A quadcopter's flight camera hangs between two side braces. This bar ties the braces together at the bottom of the nose and carries the camera's two arms. Sizes count from the middle of the bar.

- The braces' inner faces are at 11.5 mm on both sides. Each has a recess 4.5 mm in diameter and 1 mm deep.
- On each side a flat arm, 1 mm thick with a 4.7 mm eye, sits on the bar against the brace. It must be clamped there at any angle.
- An M3 x 8 bolt enters each end through the brace, with its head seated at 14.7 mm. It is tightened to 0.45 N m.
- The camera is 21 mm wide, and its lens is above the middle of the bar.
- A knock of 100 N can land mid-span.
- 1,500 a year.

Everything on this bar is round and in line, so it is turned from 6061-T6, tapped at both ends and anodised.

Shoulders at 10.5 mm leave exactly the camera's 21 mm between the arms. From each shoulder a 4.4 mm spigot passes through the arm's eye and 0.7 mm into the brace's recess. The recess is 1 mm deep, so the spigot centres the brace but never bottoms, and the bolt's whole pull goes into pinching the arm.

The collars are 5.5 mm in diameter. Under the lens the bar narrows to a 4.4 mm waist, 8 mm long. A 100 N knock there gives 100 x 23 / 4 = 575 N mm, or 69 MPa, a quarter of yield.

Each bolt engages 5.5 mm. The threads are 6.5 mm deep and end 5.7 mm from the middle, outside the waist, and the very middle stays solid.

The part in FreeCAD (millimetres):

```python
"""Crossbar."""

import FreeCAD as App
import Part
from FreeCAD import Vector

M3 = 3
M3_PITCH = 0.5
RAIL_Z = 11.5
STANDOFF_THREAD = 6.5
STANDOFF_DRILLED = 8
SPIGOT_D = 4.4
PILOT_L = 0.7
CROSSBAR_L, COLLAR_D, COLLAR_END, WAIST_D, WAIST_END = 2 * (RAIL_Z + PILOT_L), 5.5, 5.5, 4.4, 4
SAVER_T = 1


def turned(corners):
    """A solid of revolution about Z from corners given as radius and z."""
    points = [Vector(r, 0, z) for r, z in corners]
    face = Part.Face(Part.makePolygon(points + points[:1]))
    return face.revolve(Vector(0, 0, 0), Vector(0, 0, 1), 360)


def flipped(corners):
    """The same corners on the other side of the centre line, in reverse."""
    return [(x, -y) for x, y in reversed(corners)]


def blind_threads(length):
    """Half sections of the tapped holes in both ends of a standoff."""
    core = (M3 - M3_PITCH) / 2
    section = [(0, 0), (M3 / 2, 0), (M3 / 2, STANDOFF_THREAD), (core, STANDOFF_THREAD), (core, STANDOFF_DRILLED), (0, STANDOFF_DRILLED + 0.6 * core)]
    return [[(r, way * (length / 2 - depth)) for r, depth in section] for way in (-1, 1)]


def crossbar_profile():
    """Radius and z from the middle to one end."""
    shoulder = RAIL_Z - SAVER_T
    return [(WAIST_D / 2, WAIST_END), (COLLAR_D / 2, COLLAR_END), (COLLAR_D / 2, shoulder), (SPIGOT_D / 2, shoulder), (SPIGOT_D / 2, CROSSBAR_L / 2)]


half = crossbar_profile() + [(0, CROSSBAR_L / 2)]
bar = turned(flipped(half) + half)
for section in blind_threads(CROSSBAR_L):
    bar = bar.cut(turned(section))

result = bar
Part.show(result)
```
